We need the 220 V output winding of a cabinet transformer, with a tap at 110 V. It delivers 0.46 A continuously, and must be within 5% of 220 V at that load.

The core induces 0.437 V in each turn; at full load the supply winding's own drop takes 3% off that. You wind over a barrier whose outside is 47.1 x 61.8 mm, between flanges 44.3 mm apart, and no wire may come within 6.6 mm of either flange. Another winding goes on top, so build no more than 4.5 mm.

All three leads must leave at the top edge, where the terminals are. Surroundings are at 40 °C and cooling is by still air, so keep to 3.5 A/mm². One per transformer, 20,000 a year.

220 V at 0.437 V a turn is 503 turns with no losses. I wind 536, or 234 V unloaded. The wire is about 116 m long and 20 Ω warm, so it drops 9 V; with the supply's 3% the output is about 218 V.

Enamelled copper of 0.41 mm has 0.132 mm² and runs at 3.5 A/mm². It is 0.45 mm over the enamel.

The 6.6 mm margins leave 31.1 mm of height. Sixty-seven turns take 30.2 mm, and eight such layers make exactly 536. An even number of layers brings the wire back to the edge where it began. The 110 V tap, at 268 turns, falls at the end of the fourth layer. So start, tap and end all lie at the top edge, and no lead has to cross the winding.

With 0.025 mm film between layers the wire builds to 3.8 mm; I allow 4.0 mm. It is layer-wound by machine.

CAD program (build123d, mm):

```python
"""Control winding."""

from build123d import *

CORE_W, STACK, CORE_Z = 96, 46, 43
LEG = CORE_W / 6
TONGUE = 2 * LEG
WINDOW_H = 3 * LEG
BOBBIN_L, BORE_PLAY, TUBE_WALL, TUBE_R = 47.5, 0.5, 1.4, 1.5
BORE_W, BORE_D = TONGUE + BORE_PLAY, STACK + BORE_PLAY
TUBE_W, TUBE_D = BORE_W + 2 * TUBE_WALL, BORE_D + 2 * TUBE_WALL
FLANGE_T = 1.6
LEDGE_Y = 30
LEDGE_H = 20
BOBBIN_Z = CORE_Z - (WINDOW_H - BOBBIN_L) / 2
CONTROL = (5.9, 9.9)
TAP_ROOM = 0.7  # at the front, where two taped leads cross the primary's last layer
BOW = 1.1
COIL_H = BOBBIN_L - 2 * FLANGE_T
MARGIN = 6.6
SLEEVES = {0.13: 1.2, 0.25: 1.4, 0.64: 1.8}  # room for a sleeved lead, by its mm2
PITCH = 7.5
INPUTS = 4
OUTPUTS = 6
BACK_Y = 8.5
SEAT_Z = -2
POLE_Y = LEDGE_Y + BACK_Y
POLE_Z = BOBBIN_Z + BOBBIN_L / 2 + LEDGE_H - SEAT_Z


def row(count, pitch):
    return [(k - (count - 1) / 2) * pitch for k in range(count)]


def lead_out(n, aside, build):
    """Where pole n's lead leaves the coil, seen from above."""
    at = (POLES[n - 1] * Pos(aside, POLE_Y - TUBE_D / 2 - build)).position
    return at.X, at.Y


def coil_layer(inside, outside, height, leads=()):
    with BuildPart() as part:
        with BuildSketch():
            for build, mode in ((outside, Mode.ADD), (inside, Mode.SUBTRACT)):
                bulge = TAP_ROOM if build else 0
                with Locations((0, -bulge / 2)):
                    RectangleRounded(TUBE_W + 2 * build, TUBE_D + 2 * build + bulge, TUBE_R + BOW * build, mode=mode)
            for _, n, aside, build, mm2, *_ in leads:  # each sleeve is wound in between two laps of tape
                with Locations(lead_out(n, aside, build)):
                    Circle(SLEEVES[mm2] / 2, mode=Mode.SUBTRACT)
        extrude(amount=height / 2, both=True)
    return part.part


SIDES = [Rot(0, 0, 0), Rot(0, 0, 180)]  # input side, output side
POLES = [side * Pos(x, -POLE_Y, POLE_Z) for side, count in zip(SIDES, (INPUTS, OUTPUTS)) for x in row(count, PITCH)]

result = coil_layer(*CONTROL, COIL_H - 2 * MARGIN)
```
